This cap closes the rear of a 42 mm square stepper motor, supports its rear bearing and lets the wires out. Heights are from the stator's rear face.

The stator bore is 26.12; the rotor has only 0.06 of air round it. The 5 × 19 × 6 bearing lies from 1 to 7. An M20 × 0.5 ring, 2.4 thick, presses on it from behind with up to 175 N, and must be able to follow about 0.6 of scatter each way. Coil ends reach 18.25 from the axis and 4.5 high.

Four M3 × 25 tie screws on a 31 square must enter the front cap's threads, 16 below the face, by 3.5. A circuit board 0.8 thick lies at 3.3; its 9 wide tab and solder joints leave through one side. There a cable cover is held by two M2.5 screws, 17 apart at height 3, entering 2.8. We build 1,500 a year here, plus larger runs for other motors on the same tools.

With tools shared across the motors, an A380 die casting gives the coil room, the wire notch and the screw recesses cheaply. The lathe then makes the accurate features.

Bearing seat and 26.11 mm spigot are turned in one chucking, because any offset between them eats into the 0.06 mm air gap. The cap is 9.5 mm high. Its M20 × 0.5 thread is 3.5 deep, with 1 mm of run-out below, so the ring can follow the bearing inward by nearly 1 mm. The bearing keeps 4 of its 6 mm in the seat.

Recesses 4 mm deep put the tie-screw heads at 5.5 mm, from where M3 × 25 screws reach 3.5 mm into the front cap. The side notch is 10.4 wide and 6.2 deep, for the board's tab and the joints above it. The two M2.5 threads sit either side of it, in the thicker wall by the room's corners.

The model, in CadQuery:

```python
"""Rear cap."""

from math import pi, radians, tan
import cadquery as cq

CLEAR = {2: 2.2, 2.5: 2.9, 3: 3.4, 4: 4.5}
HEAD_BORE = {2.5: 5, 3: 6, 4: 8}
EDGE = 0.3                                  # broken edges and lead-ins
WIDTH = 42
NEMA_SQUARE = 31
SHORT_TAP = 5
STACK_T, REAR_T = 16, 9.5
CAP_CORNER = 4
ROOM, ROOM_R, ROOM_DEPTH = 18.6, 4.3, 5.2   # for the coils' ends
CAP_DRAFT, CORE_DRAFT, CAST_FILLET, CAST_STOCK = 1, 3, 0.8, 0.4
SPIGOT_H, SPIGOT_PLAY = 0.6, 0.01
TIE_SINK = 4
WIRE_NOTCH = 10.4
WIRE_NOTCH_DEPTH = 6.2
MOTOR_BEARING = (5, 19, 6, 9.2)             # 635: each takes the thrust one way, and bears 220 N along its axis
LOCK_D = 20
LOCK_PITCH = 0.5
LOCK_THREAD, LOCK_BORE = 3.5, 4.5           # the thread runs on past the ring, which takes up the scatter of stack, rotor and bearings
STATOR_BORE = 26.12
POLES = 8
COIL_TO = 17.25
OUTLET_L = 16
OUTLET_SCREW_X, OUTLET_SCREW_SPAN = 9.5, 17
MID = WIDTH / 2


def turned(profile):
    """A solid of revolution about z through (radius, z) corners."""
    return cq.Workplane("XZ").polyline(profile).close().revolve(360, (0, 0, 0), (0, 1, 0))


def octagon(apothem, half_flat, corner):
    """A square with its corners cut off, rounded at all eight vertices."""
    a, f = apothem, half_flat
    points = [(a, -f), (a, f), (f, a), (-f, a), (-a, f), (-a, -f), (-f, -a), (f, -a), (a, -f)]
    return cq.Sketch().polygon(points).vertices().fillet(corner)


def cap_hull():
    """The outside of a die-cast motor cap; z = 0 is the face on the stack."""
    hull = (
        cq.Workplane("XY", origin=(0, 0, -CAST_STOCK))
        .placeSketch(octagon(MID, MID - CAP_CORNER, CAST_FILLET))
        .extrude(REAR_T + CAST_STOCK, taper=CAP_DRAFT)
        .faces(">Z").edges().chamfer(EDGE)
    )
    sinks = (
        cq.Workplane("XY", origin=(0, 0, REAR_T - TIE_SINK))
        .rarray(NEMA_SQUARE, NEMA_SQUARE, 2, 2)
        .circle(HEAD_BORE[3] / 2)
        .extrude(TIE_SINK, taper=-CORE_DRAFT)
    )
    return hull.cut(sinks)


def cap_casting():
    slope, nose = tan(radians(CORE_DRAFT)), -SPIGOT_H - CAST_STOCK
    hub = STATOR_BORE / 2 + EDGE
    boss = turned([(0, nose), (hub, nose), (hub + slope * (ROOM_DEPTH - nose), ROOM_DEPTH), (0, ROOM_DEPTH)])
    room = (
        cq.Workplane("XY", origin=(0, 0, -CAST_STOCK))
        .placeSketch(octagon(ROOM, ROOM * tan(pi / POLES), ROOM_R))
        .extrude(ROOM_DEPTH + CAST_STOCK, taper=CORE_DRAFT)
        .cut(boss)
        .faces(">Z").edges().fillet(CAST_FILLET)
    )
    # way for the lead board's tab and its joints
    notch = (
        cq.Workplane("XY", origin=(0, MID, -CAST_STOCK))
        .rect(WIRE_NOTCH, 2 * (MID - COIL_TO + 1))
        .extrude(WIRE_NOTCH_DEPTH + CAST_STOCK, taper=CORE_DRAFT)
    )
    return cap_hull().union(boss).cut(room).cut(notch)


def cap_inner_cuts():
    """What the lathe takes from the open side: the rim, the spigot for the stator's bore, the bearing seat."""
    spigot, seat = (STATOR_BORE - SPIGOT_PLAY) / 2, MOTOR_BEARING[1] / 2
    return turned([(0, -STACK_T), (WIDTH, -STACK_T), (WIDTH, 0), (spigot, 0), (spigot, -SPIGOT_H + EDGE / 2),
                   (spigot - EDGE / 2, -SPIGOT_H), (seat + EDGE, -SPIGOT_H), (seat, EDGE - SPIGOT_H),
                   (seat, STACK_T), (0, STACK_T)])


major, core = LOCK_D / 2, (LOCK_D - LOCK_PITCH) / 2

# thread for the lock ring, with its run-out
lock = turned([(0, 0), (0, -LOCK_BORE), (core, -LOCK_BORE), (core, -LOCK_THREAD), (major, -LOCK_THREAD), (major, -EDGE / 2),
               (major + EDGE / 2, 0)]).translate((0, 0, REAR_T))

ties = (
    cq.Workplane("XY", origin=(0, 0, -STACK_T))
    .rarray(NEMA_SQUARE, NEMA_SQUARE, 2, 2)
    .circle(CLEAR[3] / 2)
    .extrude(2 * STACK_T)
)

# M2.5 for the cable outlet
outlet_taps = (
    cq.Workplane("XZ", origin=(0, MID, REAR_T - OUTLET_L + OUTLET_SCREW_X))
    .rarray(OUTLET_SCREW_SPAN, 1, 2, 1)
    .circle(2.5 / 2)
    .extrude(SHORT_TAP)
)

result = cap_casting().cut(cap_inner_cuts()).cut(lock).cut(ties).cut(outlet_taps)
```
